We need a carrier for the winding of a 230 V solenoid coil, later covered in moulded resin. Datum: coil axis and mid-length; z is up, and minus x faces the valve.

- Winding: 1850 turns of 0.335 mm enamelled wire, at most 50 mm in diameter.
- Tube through the middle: 28.5 mm; the coil must slide off it.
- Yoke plates, 5 mm thick, stand at each end with 29 mm between them. They have 2 mm wide notches above and below the bore, out to 16.5 mm from the axis; the upper one at minus x and the lower one at plus x run on outwards as slits. This part must centre the plates and shut the slits against the resin.
- The plate at minus x is open above z 20.5, over 30 mm of width.
- Two contact blades, with arms 0.8 x 3 mm, enter along x at y ±9, z 29. Wire posts of 1 mm stand beside them at y ±7.3. All must hold until soldered.
- The first lead must not touch the layers it crosses.
- 40,000 a year.

Space for copper comes first. Between the 50 mm limit and a 31 mm core, with 2 mm cheeks, the window is 9.5 x 25 mm. The wire is about 0.37 mm thick over its enamel and fills 1850 × 0.1075 / 237 = 0.84 of it. Layers stacked square reach only 0.79, so each layer must lie in the grooves of the one below. 28 layers of up to 67 turns are then 0.37 + 27 × 0.32 = 9.0 mm high. But every turn must also cross those below it, and there the layers stand wire on wire, up to 28 × 0.37 = 10.4 mm high. That makes the winding up to 51.7 mm across, so the part as drawn misses the 50 mm limit. The wire must go down to 0.315 mm, about 0.35 mm over its enamel: 27 layers of 69 turns are at most 27 × 0.35 = 9.45 mm high, even at the crossings. Its resistance is 13% higher, so the coil's pull and heating must be checked and the buyer must agree to it first.

That leaves a wall of only 1.0 to 1.15 mm round the 28.7 mm bore. Glass-filled PA6 in a flame-retardant grade flows into it and stays stiff under the wire. The bore widens towards both ends, so the mould's halves can meet in the middle and draw out.

Four 2 mm square pegs reach through the yoke plates' notches, centre the plates and shut the slits at their inner ends, so that no resin gets through to the bore. A lug, 23 mm wide and 4 mm thick, stands in the open part of the inner plate. Its slots are 0.08 mm tight on the blades' arms, and its holes 0.01 mm tight on the posts, so both stay put for soldering.

Two channels, 1 mm deep in the cheek, carry the leads up clear of the layers.

The model, in OpenSCAD:

```openscad
// Bobbin.

$fn = 192;

eps = 0.01;

PLAY = 0.2;  // clearance of loose holes
TUBE_D = 28.5;
COIL_BORE = TUBE_D + PLAY;
DRAFT = 0.6;
SLOPE = tan(DRAFT);
YOKE_L = 39;
YOKE_T = 5;
PEG = 2;
BOBBIN_L = YOKE_L - 2 * YOKE_T;
CHEEK_T = 2;
CHEEK_D = 52;
WINDING_BORE = 31;
CHEEK_ROOT = BOBBIN_L / 2 - CHEEK_T;
BOBBIN_MOUTH = COIL_BORE + BOBBIN_L * SLOPE;
CHEEK_RIM = CHEEK_ROOT + (CHEEK_D - WINDING_BORE) / 2 * SLOPE;
LUG_W = 23;
LUG_T = 4;
LUG_FROM = 22;
LUG_TO = 32;
ARM_TIGHT = 0.08;
LEAD_Y = 4.5;
LEAD_W = 1.5;
LEAD_T = 0.5;
CHANNEL_DEPTH = 1;
LEADS = [[-1, 15], [1, 24]];  // side and height at which start and finish leave the winding
POST_D = 1;
POST_TIGHT = 0.01;
WRAP_D = 2.6;
LUG_BACK = -CHEEK_RIM - LUG_T;
CHANNEL_FLOOR = -CHEEK_ROOT - CHANNEL_DEPTH;
BLADE_PITCH = 18;
BLADE_T = 0.8;
ARM_Z = 29;
ARM_W = 3;
POST_Y = (BLADE_PITCH - BLADE_T - WRAP_D) / 2;

half = BOBBIN_L / 2;
mouth = BOBBIN_MOUTH / 2;

// They keep the leads below the cheek's face, clear of the layers, and let them through the lug.
module lead_channels() {
    for (lead = LEADS, start = [[CHANNEL_FLOOR, lead[1]], [LUG_BACK - eps, ARM_Z - LEAD_T / 2]])
        translate([start[0], lead[0] * LEAD_Y - LEAD_W / 2, start[1]])
            cube([-start[0], LEAD_W, CHEEK_D - start[1]]);
}

module spool() {
    rotate([0, -90, 0])
        rotate_extrude()
            rotate(-90)
                polygon([
                    [-half, mouth], [0, COIL_BORE / 2], [half, mouth],
                    [half, CHEEK_D / 2], [CHEEK_RIM, CHEEK_D / 2],
                    [CHEEK_ROOT, WINDING_BORE / 2], [-CHEEK_ROOT, WINDING_BORE / 2],
                    [-CHEEK_RIM, CHEEK_D / 2], [-half, CHEEK_D / 2]
                ]);
}

// Pegs centre the yoke's plates and shut their slits against the resin
module pegs() {
    for (end = [0, 1], z = [-1, 1])
        mirror([end, 0, 0])
            translate([half - eps, -PEG / 2, z * (mouth + PEG / 2) - PEG / 2])
                cube([YOKE_T + eps, PEG, PEG]);
}

// Lug with slots for the blades and holes for the wire posts
module lug() {
    translate([LUG_BACK, 0, 0])
        rotate([90, 0, 90])
            linear_extrude(LUG_T)
                difference() {
                    translate([0, (LUG_FROM + LUG_TO) / 2])
                        offset(r = 0.5)
                            square([LUG_W - 1, LUG_TO - LUG_FROM - 1], center = true);
                    for (side = [-1, 1]) {
                        translate([side * BLADE_PITCH / 2, ARM_Z])
                            square([BLADE_T, ARM_W - ARM_TIGHT], center = true);
                        translate([side * POST_Y, ARM_Z])
                            circle(d = POST_D - POST_TIGHT);
                    }
                }
}

difference() {
    union() {
        spool();
        pegs();
        lug();
    }
    lead_channels();
}
```
